Design the gas passage that also holds up a ceramic pressure cell. The cell is sensitive to strain, and the steel base below it flexes when the gauge is knocked.

Measure from the base's top face, z = 0. The base is 316L and has a 6.0 mm hole from z = 0 down to −4.5 mm, its top edge broken by 0.3 mm. Below, the hole opens into an 8.5 mm chamber that is open from beneath during assembly. The cell's underside is a flat alumina plate at z = 5.5 mm, 38 mm across, with a 5.8 mm centre hole at least 2 mm deep.

Cell and attached board weigh about 40 g. Both joints must be helium-tight without organic material. After the port is joined to the plate, the cell goes through a furnace at 630 °C. Pressure runs from vacuum to 4 bar absolute. We make 4,000 gauges a year, with one port each.

The metal has to follow alumina through the furnace. Kovar expands at 5 to 6 ppm/K, near alumina's 7; stainless steel at 16 would strain the ceramic as it cools. I turn the port from Kovar bar, braze it to the plate with active filler and laser-weld it to the base.

The nipple is 5.95 mm across and 4.5 mm long, and is welded only at its lower end, level with the roof of the chamber. Strain in the base thus has the length of the nipple and the neck above it in which to fade. The neck, 7.5 mm across, forms a shoulder that rests on the base and sets the cell's height.

On top, a land 12 mm across and 1 mm thick gives the braze a flat ring. A spigot of 5.6 by 0.8 mm centres the plate with 0.1 mm all round. The 4 mm bore leaves almost 1 mm of wall in the nipple.

The model, in OpenSCAD:

```openscad
// Cell port. Here z = 0 is the nipple's lower end, 4.5 mm below the base's top face.

$fn = 96;

PILOT_PLAY = 0.05;
BASE_H = 3;
BOSS_H = 1;
STUB_L = 3.5;
BASE_BORE = 6;
CHAMBER = 3;

// heights
PORT_NIPPLE = STUB_L + BASE_H + BOSS_H - CHAMBER;
PORT_NECK = 4.5;
PORT_LAND = 1;
PORT_SPIGOT = 0.8;

// diameters
PORT_NIPPLE_D = BASE_BORE - PILOT_PLAY;
PORT_NECK_D = 7.5;
PORT_LAND_D = 12;
PORT_SPIGOT_D = 5.6;
PORT_BORE = 4;

PORT_H = PORT_NIPPLE + PORT_NECK + PORT_LAND;
eps = 0.01;

module port() {
    difference() {
        union() {
            cylinder(d = PORT_NIPPLE_D, h = PORT_NIPPLE + eps);
            translate([0, 0, PORT_NIPPLE])
                cylinder(d = PORT_NECK_D, h = PORT_NECK + eps);
            translate([0, 0, PORT_H - PORT_LAND])
                cylinder(d = PORT_LAND_D, h = PORT_LAND);
            translate([0, 0, PORT_H - eps])
                cylinder(d = PORT_SPIGOT_D, h = PORT_SPIGOT + eps);
        }
        translate([0, 0, -eps])
            cylinder(d = PORT_BORE, h = PORT_H + PORT_SPIGOT + 2 * eps);
    }
}

port();
```
